The wheel covers of a pool robot need a coloured triangular emblem that catches the light as the wheel turns. The cover is flat over a diameter of 135 mm and 2.2 mm thick; from its centre, three holes of 3.2 mm lie at 30 mm radius, 120 degrees apart, and on the same three lines windows 11 mm wide reach from 45 to 48 mm radius, which the emblem should hide. It may stand up to 12 mm proud, has 4 mm free behind the cover, must survive sun, chlorine and knocks against pool walls, and is needed 80,000 times a year.

An equilateral triangle with corners at 67 mm radius just fits the flat of the cover and has sides of 116 mm. With its corners on the lines of the holes it also covers all three windows.

Flat facets make the light jump as it turns. They rise from 1.5 mm at the corners to six peaks of 8.5 mm, and fall to 5 mm in the centre. The back is hollowed to follow them about 2.5 mm below, since a solid piece would sink and spoil the polished face. A border at least 2.5 mm wide rests on the cover.

It is moulded in ASA for the sun. Three 3 mm pegs pass through the holes, and their ends are melted into heads 5 mm across and 1 mm high. That needs no screws or glue and stays within the room behind. Thicker 5 mm posts join the pegs to the roof.

The model, in FreeCAD:

```python
"""Wheel triangle."""

from math import cos, radians, sin, tan

import FreeCAD as App
import Part
from FreeCAD import Vector

WALL = 2.5
FINE_DRAFT = 0.5
COVER_BACK = 37.3
COVER_FACE = 39.5
TRIANGLE_R, PEAK_R, PEG_R = 67, 27, 30
FACET_HEIGHTS = dict(corner=1.5, edge=3.5, peak=8.5, centre=5)


def lean(height, angle=FINE_DRAFT):
    return abs(height) * tan(radians(angle))


def polar(r, angle, z=0):
    return Vector(r * cos(radians(angle)), r * sin(radians(angle)), z)


def corners(r, z):
    return [polar(r, -90 + 120 * k, z) for k in range(3)]


def post(d, start, end, at):
    """A boss or pin at each place, d across at start, narrowing down to end."""
    return [
        Part.makeCone(d / 2 - lean(start - end), d / 2, start - end, place + Vector(0, 0, end))
        for place in at
    ]


def faceted(facets):
    faces = [Part.Face(Part.makePolygon(list(facet) + [facet[0]])) for facet in facets]
    return Part.makeSolid(Part.Shell(faces))


def facets():
    h = FACET_HEIGHTS
    low, high = corners(TRIANGLE_R, 0), corners(TRIANGLE_R, h["corner"])
    centre = Vector(0, 0, h["centre"])
    faces = [low[::-1]]
    for k in range(3):
        n = (k + 1) % 3
        mid = polar(TRIANGLE_R / 2, 120 * k - 30, h["edge"])
        faces.append([low[k], low[n], high[n], mid, high[k]])
        for a, b, angle in ((high[k], mid, 120 * k - 60), (mid, high[n], 120 * k)):
            peak = polar(PEAK_R, angle, h["peak"])
            faces += [(a, b, peak), (b, centre, peak), (centre, a, peak)]
    return faceted(faces)


def tapered_triangle(r, start, end, draft):
    """A triangular prism, r to its corners at start, narrowing by the draft."""
    low = corners(r, start)
    high = corners(r - 2 * lean(end - start, draft), end)
    sides = [(low[k - 1], low[k], high[k], high[k - 1]) for k in range(3)]
    return faceted([low[::-1], high] + sides)


staked = True

pegs, grip = corners(PEG_R, 0), COVER_FACE - COVER_BACK

room = facets().translated(Vector(0, 0, -WALL))
room = room.common(tapered_triangle(TRIANGLE_R - 5, -1, 9, 3))

triangle = facets().cut(room)
posts = post(5, 2.4, 0, pegs)  # pegs, whose ends are melted into heads behind the cover
posts += post(3, 0, -grip - (1 if staked else 2.8), pegs)
if staked:
    posts += post(5, -grip, -grip - 1, pegs)
triangle = triangle.multiFuse(posts).removeSplitter()

result = triangle
Part.show(result)
```
